- Fills the gap between a watch's lug and the middle of its bracelet's end link, and passes half of the pull to the lug bar.
- Datum: the head's axis and underside; x across the bracelet, y along it, z up.
- Sideways: the middle piece ends at x = 4.6, the lug begins at x = 10.5.
- Behind: the case wall, 18.6 mm in radius, meets the lug in a corner of 1.3 mm radius. A bezel overhangs at z = 7.9.
- Lug bar, 1.5 mm: y = 21, z = 4.3.
- Knurled tie pin, 1.24 mm: y = 20.3, z = 2.2. It brings 50 N.
- In front, a side link with a round end of 1.4 mm radius turns about y = 23.9, z = 2.2, from 20 degrees up to 90 down.
- Sweat, skin; 100,000 a year.

Stainless 316 milled from bar suits a visible piece against skin. Its width of 5.7 mm leaves 0.1 mm on each side.

The back follows the case at 18.7 mm radius, but is cut off flat at y = 17.2. With a sharp outer corner it would clear the case's 1.3 mm inside radius by only 0.02 mm. That is too little: milling scatters by more, and a cheek that took up its 0.1 mm of side play would run 0.07 mm into the radius. So the upright edge at this corner has a 0.5 mm chamfer, which leaves 0.1 mm there too. In front, a cove of 1.6 mm radius wraps over the side link's round end with a 0.2 mm gap. The cheek stops at y = 23.9, above the hinge, so the link can swing down freely.

The tie pin grips a 1.2 mm hole and the lug bar slides into a 1.6 mm one. Between the two holes 0.8 mm of steel remains, over 5.7 mm of width, which is ample for 50 N. The top is a shallow bow that starts at 7.6 mm, under the bezel. The outside is brushed.

CAD program (FreeCAD, mm):

```python
"""Right end cheek."""

import math

import FreeCAD as App
import Part
from FreeCAD import Vector

THROUGH = 10
CASE_H = 7.9
NOTCH_R = 18.6
LINK_R = 1.4
LINK_GAP = 0.2
SIDE_PLAY = 0.1
CENTRE_W = 9.2
FIRST_W = 5.7
END_TOP, END_BOW = ((17.2, 7.6), (25.3, 3.9)), 0.55
FIRST_PIN, END_PIN, BAR_AT = (23.9, 2.2), (20.3, 2.2), (21, 4.3)
PIN_D = 1.2
BAR_HOLE = 1.6
CORNER_BEVEL = 0.5
SIDE_X = CENTRE_W / 2 + SIDE_PLAY

(back, _), (front, _) = END_TOP
under, cove = FIRST_PIN[1] - LINK_R, LINK_R + LINK_GAP
pin_y, pin_z = FIRST_PIN

across = Vector(FIRST_W, 0, 0)

top_back, top_front = [Vector(SIDE_X, y, z) for y, z in END_TOP]
bow = Vector(1, 0, 0).cross(top_front - top_back).normalize() * END_BOW
top = Part.Arc(top_back, (top_back + top_front) * 0.5 + bow, top_front).toShape()
sides = Part.makePolygon([
    top_front,
    Vector(SIDE_X, front, under),
    Vector(SIDE_X, back, under),
    top_back,
])
end = Part.Face(Part.Wire([top] + sides.Edges)).extrude(across)

# a cove for the side link
cove_start = Vector(SIDE_X, pin_y - cove, pin_z)
cove_end = Vector(SIDE_X, pin_y, pin_z + cove)
cove_mid = Vector(
    SIDE_X,
    pin_y - cove * math.sqrt(0.5),
    pin_z + cove * math.sqrt(0.5),
)
cove_arc = Part.Arc(cove_start, cove_mid, cove_end).toShape()
cove_sides = Part.makePolygon([
    cove_end,
    Vector(SIDE_X, pin_y, THROUGH),
    Vector(SIDE_X, pin_y + THROUGH, THROUGH),
    Vector(SIDE_X, pin_y + THROUGH, 0),
    Vector(SIDE_X, pin_y - cove, 0),
    cove_start,
])
end = end.cut(Part.Face(Part.Wire([cove_arc] + cove_sides.Edges)).extrude(across))

# cross holes for the bar and the end pin
for (y, z), diameter in ((BAR_AT, BAR_HOLE), (END_PIN, PIN_D)):
    end = end.cut(
        Part.makeCylinder(diameter / 2, FIRST_W, Vector(SIDE_X, y, z), Vector(1, 0, 0))
    )

# the outer back corner clears the case's inside radius
corner = [
    edge
    for edge in end.Edges
    if all(
        abs(v.X - SIDE_X - FIRST_W) < 1e-5 and abs(v.Y - back) < 1e-5
        for v in edge.Vertexes
    )
]
end = end.makeChamfer(CORNER_BEVEL, corner)

# lies against the case, so that it can't turn
case = Part.makeCylinder(NOTCH_R + SIDE_PLAY, CASE_H)

result = end.cut(case)
Part.show(result)
```
